- One of four ears by which a film carriage hangs on a lifting trolley.
- Datum: the mast's centre plane, y = 0, and the ear's own middle height.
- The trolley's cheek is an 8 mm plate from y = 50 to 58. The ear is welded across its rear edge.
- The carriage's flat back lies against the ear, held by one M8 screw at y = 78 that is driven from the carriage's side. Nobody can hold a nut behind.
- The mast's rear face is 14 mm in front of the ear and must stay clear.
- Ears sit in pairs, 176 mm apart in height. The carriage and its roll, about 56 kg some 160 mm behind, pull each upper ear with some 250 N.
- 1,600 a year.

A nut cannot be held, so the ear itself must carry the thread. Plate of 8 mm S235 gives an M8 screw one diameter of thread and matches the cheek for welding.

The ear is a rectangle, 45 mm wide and 64 mm high, from y = 50 to 95. It covers the cheek's whole edge, and leaves 17 mm of plate beyond the screw's axis. The height gives a long weld and a stiff ear: 250 N at 20 mm from the cheek's face is 5 Nm, which on 8 × 64 mm makes about 7 MPa.

It is symmetrical about its middle height, so one laser-cut piece serves all four corners when turned over. Corners are rounded to 3 mm. The single hole is tapped before welding.

The model, in build123d:

```python
"""Trolley lug."""

from build123d import *

CHEEK_Y = 50
CHEEK_T = 8
LUG_W = 45
LUG_H = 64
LUG_SCREW_Y = 78


def rounded(corners):
    """A face through corners (x, y) or (x, y, radius)."""
    with BuildSketch(mode=Mode.PRIVATE) as face:
        with BuildLine():
            Polyline([c[:2] for c in corners], close=True)
        make_face()
        for x, y, radius in (c for c in corners if len(c) > 2):
            fillet(face.vertices().sort_by_distance((x, y, 0))[0], radius)
    return face.sketch if face.face().normal_at().Z > 0 else rounded(corners[::-1])


def box_outline(x0, x1, y0, y1, radius=0):
    return rounded([(x, y, radius) if radius else (x, y) for x, y in ((x0, y0), (x1, y0), (x1, y1), (x0, y1))])


def circles(d, centres):
    with BuildSketch(mode=Mode.PRIVATE) as faces:
        with Locations([tuple(c) for c in centres]):
            Circle(d / 2)
    return faces.sketch


with BuildPart() as lug:
    with BuildSketch(Plane.YZ):
        add(box_outline(CHEEK_Y, CHEEK_Y + LUG_W, -LUG_H / 2, LUG_H / 2, 3))
        add(circles(8, [(LUG_SCREW_Y, 0)]), mode=Mode.SUBTRACT)
    extrude(amount=CHEEK_T)

result = lug.part
```
